We want an even band of light round a robot's waist. The light comes from a self-adhesive LED strip, 10 mm wide, with 120 LEDs in the full round. It needs a smooth upright face at radius 222 mm, from 3 to 13 mm above the deck, and looks outward at an opal ring.

The carrier for it comes in two equal pieces per robot, so 6,000 a year. Measure from the robot's axis and the deck's top face. The deck is a disc of radius 222 with M3 threads on radius 213, at 20, 70, 110 and 160 degrees, and again opposite. The opal ring comes in to radius 230 at its narrowest. Inside, a fan's corner reaches radius 202. Nothing stands above within 40 mm. The carrier bears only the strip, whose heat is 8 W in all.

The strip needs an accurate curve, and 6,000 pieces a year pay for a mould. The carrier is white ABS, which throws stray light back at the ring.

Its section is an L. The upright wall, 2.5 mm thick and 18 mm high, gives the strip its face at radius 222 with room above and below. A flange of the same thickness runs in to radius 208 and takes the four M3 screws. Equal walls cool evenly, and a 1.5 mm radius in the corner keeps the L from cracking there. The wall leans 0.2 mm over its height on each side to leave the mould.

Each piece spans 179 degrees. The gap of about 4 mm between the two takes up shrinkage and tolerance, and the strip bridges it. The holes are 3.8 mm, wide enough for a moulded arc of this length to meet the deck's threads.

The part in FreeCAD (millimetres):

```python
"""LED carrier."""

import FreeCAD as App
import Part
from FreeCAD import Vector
from math import cos, radians, sin

CLEAR = {3: 3.4, 4: 4.5, 5: 5.5, 6: 6.6}  # ISO 273 medium
PLATE_T = 12
LED_R = 222
LED_FLANGE_R = 208
LED_WALL = 2.5
LED_H = 18
LED_SCREW_R = 213
LED_SCREW_ANGLES = (20, 70, 110, 160)


def polar(r, angle):
    return r * cos(radians(angle)), r * sin(radians(angle))


def pierce(shape, points, d):
    """Holes through the sheet that lies at the plane."""
    return shape.cut([Part.makeCylinder(d / 2, 1.5 * PLATE_T, Vector(x, y, -PLATE_T / 2)) for x, y in points])


LED_SCREWS = [polar(LED_SCREW_R, a + turn) for turn in (0, 180) for a in LED_SCREW_ANGLES]

root = (LED_R - LED_WALL, LED_WALL)
profile = [(LED_FLANGE_R, 0), (LED_R, 0), (LED_R - 0.2, LED_H), (LED_R - LED_WALL + 0.2, LED_H), root, (LED_FLANGE_R + 0.1, LED_WALL)]
section = Part.Face(Part.makePolygon([Vector(r, 0, z) for r, z in profile + profile[:1]]))
section = section.rotated(Vector(0, 0, 0), Vector(0, 0, 1), 0.5)
carrier = section.revolve(Vector(0, 0, 0), Vector(0, 0, 1), 179)

root_edges = [e for e in carrier.Edges if isinstance(e.Curve, Part.Circle) and abs(e.Curve.Radius - root[0]) < 1e-3]
carrier = carrier.makeFillet(0.6 * LED_WALL, root_edges)
carrier = pierce(carrier, LED_SCREWS[:len(LED_SCREW_ANGLES)], CLEAR[3] + 0.4)

result = carrier
Part.show(result)
```
